- One of four splayed wooden-look legs under a sideboard: 12,000 a year.
- Its top clamps against a flat steel seat, 40 mm across, tilted 10 degrees from level. The seat's centre is 171 mm above the floor.
- An M8 hanger bolt on the leg's axis holds it. The bolt's wood end goes 53 mm into the leg: 6 mm of plain neck, 7.1 mm thick, then the wood thread.
- Loads: 330 N down; 300 N sideways at the foot when the cabinet is shoved.
- It should look slim toward the floor and not cut into carpet or soft boards.

Beech turns cleanly and holds a coarse thread, so the leg is turned from beech with the grain along its axis, then stained walnut and lacquered.

The top is 39 mm across, nearly the whole seat, because a wide shoulder lowers the pull on the bolt. The shove makes 300 N x 172 mm = 52 N·m. On a shoulder bearing about 15 mm out, that is 3.4 kN, or 3.6 MPa round 38 mm of full thread. Bending in the wood is about 9 MPa.

The first 35 mm is straight and then a shallow arc narrows to 24 mm, so the thread sits in almost full-width wood. The foot's edge is rounded to R4, since a leaning leg stands on that edge. Allowing for the tilt and the rounding, the length comes to 172.2 mm.

The bore is 6 mm, 55 mm deep, opened to 7.2 mm for the first 7 mm to clear the neck.

The model, in FreeCAD:

```python
"""Leg."""

import FreeCAD as App
import Part
from FreeCAD import Vector
from math import atan2, cos, hypot, pi, radians, sin, sqrt

CLEAR = 185  # floor to underside
STUD_NECK, STUD_PILOT = (7.2, 7), (6, 55)  # M8 hanger bolt: its plain middle, its wood thread
LEAN = 10
LEG_D, FOOT_D, FOOT_R, LEG_STRAIGHT = 39, 24, 4, 35
SEAT_H = 14
LEG_L = round((CLEAR - SEAT_H - FOOT_R - (FOOT_D / 2 - FOOT_R) * sin(radians(LEAN))) / cos(radians(LEAN)) + FOOT_R, 1)


def leg_outline():
    """Half section from the top (z = 0) to the foot."""
    rise, inset = LEG_L - LEG_STRAIGHT, (LEG_D - FOOT_D) / 2
    taper_r = hypot(rise, inset) ** 2 / (2 * inset)
    taper_x = LEG_D / 2 - taper_r  # centre of the taper's arc, at z = LEG_STRAIGHT

    # centre of the foot's rounding, from the centre of the taper's arc
    dz = rise - FOOT_R
    dx = sqrt((taper_r - FOOT_R) ** 2 - dz**2)
    k = taper_r / (taper_r - FOOT_R)

    # angles halfway along the two arcs
    taper_end = atan2(dz, dx)
    taper_mid = taper_end / 2
    foot_mid = (taper_end + pi / 2) / 2

    top = Vector(0, 0, 0)
    top_edge = Vector(LEG_D / 2, 0, 0)
    taper_start = Vector(LEG_D / 2, 0, LEG_STRAIGHT)
    on_taper = Vector(taper_x + taper_r * cos(taper_mid), 0, LEG_STRAIGHT + taper_r * sin(taper_mid))
    foot_start = Vector(taper_x + k * dx, 0, LEG_STRAIGHT + k * dz)
    on_foot = Vector(taper_x + dx + FOOT_R * cos(foot_mid), 0, LEG_STRAIGHT + dz + FOOT_R * sin(foot_mid))
    foot_end = Vector(taper_x + dx, 0, LEG_L)
    bottom = Vector(0, 0, LEG_L)

    curves = [
        Part.LineSegment(top, top_edge),
        Part.LineSegment(top_edge, taper_start),
        Part.Arc(taper_start, on_taper, foot_start),
        Part.Arc(foot_start, on_foot, foot_end),
        Part.LineSegment(foot_end, bottom),
        Part.LineSegment(bottom, top),
    ]
    return Part.Face(Part.Wire([c.toShape() for c in curves]))


leg = leg_outline().revolve(Vector(0, 0, 0), Vector(0, 0, 1), 360)
neck = Part.makeCylinder(STUD_NECK[0] / 2, STUD_NECK[1])
pilot = Part.makeCylinder(STUD_PILOT[0] / 2, STUD_PILOT[1])

result = leg.cut(neck.fuse(pilot))
Part.show(result)
```
